At the top of a robot's boom, two upright ears 25 mm thick and 160 mm apart carry a pivot pin, 210 mm above the plate on which they are welded. When the robot turns, the pin pushes the ears sideways with up to 0.9 kN and twists the fork with 1.2 kN m. This piece braces the ears against each other. A forearm 120 mm wide swings on the pin between them, and at its closest comes down to about 97 mm above the base plate over this piece, which stands on the plate's middle line; toward the plate's edge the slanting forearm comes lower. The ears' root welds run along the inner corners, and fill a bevel that reaches 11 mm up each ear's face. Two booms per robot make 240 a year.

Without a brace each ear is a plate bending over its full 210 mm. The web ties the ears together only up to the 32 mm height of its middle; above that its arms are ribs, 6 mm wide at the top, which help an ear but don't hold it. That leaves 178 mm free, and since deflection goes with the cube of length, up to (178/210)³ = 0.61 of the sideways give remains. It is small all the same: if one ear, 110 mm wide (I = 110 × 25³/12 = 143,000 mm⁴), takes the whole 0.9 kN, it bends by 900 × 178³/(3 × 210,000 × 143,000) = 0.06 mm.

The web is 15 mm S235, laser-cut and welded to both ears and the base plate. It needs no machining, as the ears are bored after welding.

Its outline is a shallow U, 160 mm wide. The arms rise to 90 mm against the ears, outside the forearm's width, and the middle is 32 mm high, well below the swinging forearm. Both lower corners are cut off by 15 mm to pass over the root welds. These reach 11 mm up the ears, so a cut of 8 mm would be at least 3 mm too little, and the web would foul them. With 15 mm there are 4 mm to spare up the ear, for a weld that stands a little proud of its bevel.

The part in FreeCAD (millimetres):

```python
"""Fork web."""

import FreeCAD as App
import Part
from FreeCAD import Vector

FORK = 160
FORK_WEB, FORK_WEB_T = (32, 90), 15  # a web braces both ears on the bulkhead: its height under the forearm, and at the ears
FOREARM_W = 120
ROOT_CUT = 15  # off both lower corners, to clear the root welds, which reach 11 up the ears


def mirrored(half):
    """A whole outline from its half at +x."""
    return half + [(-x, y) for x, y in reversed(half)]


low, high = FORK_WEB
inner = FOREARM_W / 2 + 5
corners = mirrored([(FORK / 2 - ROOT_CUT, 0), (FORK / 2, ROOT_CUT), (FORK / 2, high), (FORK / 2 - 6, high), (inner, low)])
points = [Vector(x, y, 0) for x, y in corners]
web = Part.Face(Part.makePolygon(points + points[:1])).extrude(Vector(0, 0, FORK_WEB_T))

# the two upright edges where the ears meet the low middle
roots = [
    e for e in web.Edges
    if abs(abs(e.CenterOfMass.x) - inner) < 0.01 and abs(e.CenterOfMass.y - low) < 0.01
]
web = web.makeFillet(28, roots)

result = web
Part.show(result)
```
